At the rear of a switchboard section, horizontal bars pass 400 A a phase on to the sections at either side. This one serves two of the three phases, 2,000 a year. From its middle, insulators hold it by M8 bolts at 185 mm each way, and a connector from the front joins it by an M12 bolt 101.6 mm to one side. Neighbouring bars are 50 mm wide, and the splice needs 13.5 mm holes on the centreline, 20 and 60 mm from each end. The earthed side covers' inner faces are 481 mm from the middle. Where upper and lower covers meet, level with the lower of the two bars, their flanges reach in to 462 mm. Faces and flanges must stay 25.4 mm from live metal. The next phase runs 127 mm above or below, and a short circuit pushes them apart with 4.6 kN a metre. UL 891 allows 1.16 A/mm² in aluminium and 1.55 in copper without a heating test.

The bar has to end inside the section, so that the side covers can close over it. At 860 mm long its ends stay 51 mm from the covers' faces and 32 mm from their flanges. Both ends carry the same splice holes. The connector's hole is off centre, but a half turn moves it to the other side, so one part serves both phases.

Width follows the neighbours' 50 mm. The largest hole leaves 36.5 mm, and at 10 mm thickness 400 / 365 = 1.10 A/mm², inside the limit for aluminium. That makes cheaper, lighter 6101-T6 good enough.

The bar stands on edge, so the fault force bends it across its 50 mm. Each end overhangs its insulator by 245 mm. Even unspliced, that gives 4.6 x 245² / 2 = 138 N m and 33 MPa at the insulator's hole. Sawing, drilling and tinning flat stock needs no special tool.

CAD program (build123d, mm):

```python
"""Outer through bar."""

from build123d import *

CLEAR_8 = 9
BAR_W = 50
BAR_T = 10
PHASE_PITCH = 101.6
RAIL_BACK_X = 185
THROUGH_L = 860
SPLICE_D, SPLICE_HOLES = 13.5, (20, 60)  # bar end 50
SIDES = (-1, 1)
UP = (Align.CENTER, Align.CENTER, Align.MIN)


def pierce(plane, spots, d, reach=8):
    """Cuts round holes, to this reach on both sides of the plane."""
    with Locations(*[plane.location * Pos(*spot) for spot in spots]):
        Cylinder(d / 2, 2 * reach, mode=Mode.SUBTRACT)


def mirrored(xs, ys):
    return [(s * x, y) for s in SIDES for x in xs for y in ys]


def flat(size, t, holes=()):
    """A flat rectangle on z = 0 with sets of holes."""
    with BuildPart() as sheet:
        Box(*size, t, align=UP)
        for spots, d in holes:
            pierce(Plane.XY, spots, d, 2 * t)
    return sheet.part


joint_x = PHASE_PITCH

splices = mirrored([THROUGH_L / 2 - e for e in SPLICE_HOLES], [0])

result = flat((THROUGH_L, BAR_W), BAR_T, [(splices + [(joint_x, 0)], SPLICE_D), (mirrored([RAIL_BACK_X], [0]), CLEAR_8)])
```
